- Turns a finger lever's movement into the lift of an air valve, inside a lifter's valve head.
- Datum: the lever shaft's axis. The shaft is 9.94 mm across, with a flat 8 mm long and 5.3 mm wide, 4.2 mm from its axis. The flat's middle is 5 mm from the shaft's end, and it faces at 90° to the crank's throw.
- A ball bearing serves as roller, on a shoulder screw with an M5 thread 8 mm long, parallel to the shaft. It pushes the valve's spindle.
- The shaft turns 60°, starting with the roller 20° off the spindle's direction. The spindle must move at least 13 mm, after 0.3 mm of free play.
- Push on the roller: up to 125 N at the start.
- Room: 30 mm from the axis and 12 mm along it.
- It must come off the shaft for service.
- 60 a year; dusty air passes it.

The throw follows from the stroke: r × (cos 20° − cos 80°) = 0.766 r. With 20 mm the roller moves 15.3 mm and the spindle 15.0, and the eye's edge stays 26 mm from the axis.

The shape is a hub 24 mm across and an eye of 12 mm, joined by tangents and 10 mm thick. That takes the whole thread of the roller's screw. The hub is reamed to 10 mm H7, because slack there would show at the lever.

A radial M5 set screw bears on the shaft's flat. The hub's 7 mm wall gives it thread enough, and the torque stays under 125 N × 20 mm = 2.5 N m. With the screw slackened, the crank slides off.

I mill it from brass C360, which cuts cleanly at small threads and doesn't rust in the air stream.

The model, in CadQuery:

```python
"""Crank."""

import math
import cadquery as cq

GUIDE = (6, 16, 5)  # ISO 7379 shoulder screw: shoulder, its length, thread
INNER_BEARING = (10, 19, 5)
CRANK_T = 10
CRANK_R = 20
CRANK_HUB = 24
CRANK_EYE = 12


def crank_sketch():
    """The outline of a band drawn tight round the hub and the eye."""
    hub, eye = CRANK_HUB / 2, CRANK_EYE / 2
    s = (hub - eye) / CRANK_R
    c = math.sqrt(1 - s**2)
    return (
        cq.Workplane("XY")
        .moveTo(hub * c, hub * s)
        .lineTo(eye * c, CRANK_R + eye * s)
        .threePointArc((0, CRANK_R + eye), (-eye * c, CRANK_R + eye * s))
        .lineTo(-hub * c, hub * s)
        .threePointArc((0, -hub), (hub * c, hub * s))
        .close()
    )


def make_crank():
    """Thrown toward +y, with its set screw on +x."""
    set_screw = (
        cq.Workplane("YZ", origin=(CRANK_HUB / 2, 0, CRANK_T / 2))
        .circle(5 / 2)
        .extrude(-CRANK_HUB / 2)
    )
    return (
        crank_sketch()
        .extrude(CRANK_T)
        .faces(">Z")
        .workplane(origin=(0, 0, 0))
        .hole(INNER_BEARING[0])
        .pushPoints([(0, CRANK_R)])
        .hole(GUIDE[2])
        .cut(set_screw)
    )


result = make_crank()
```
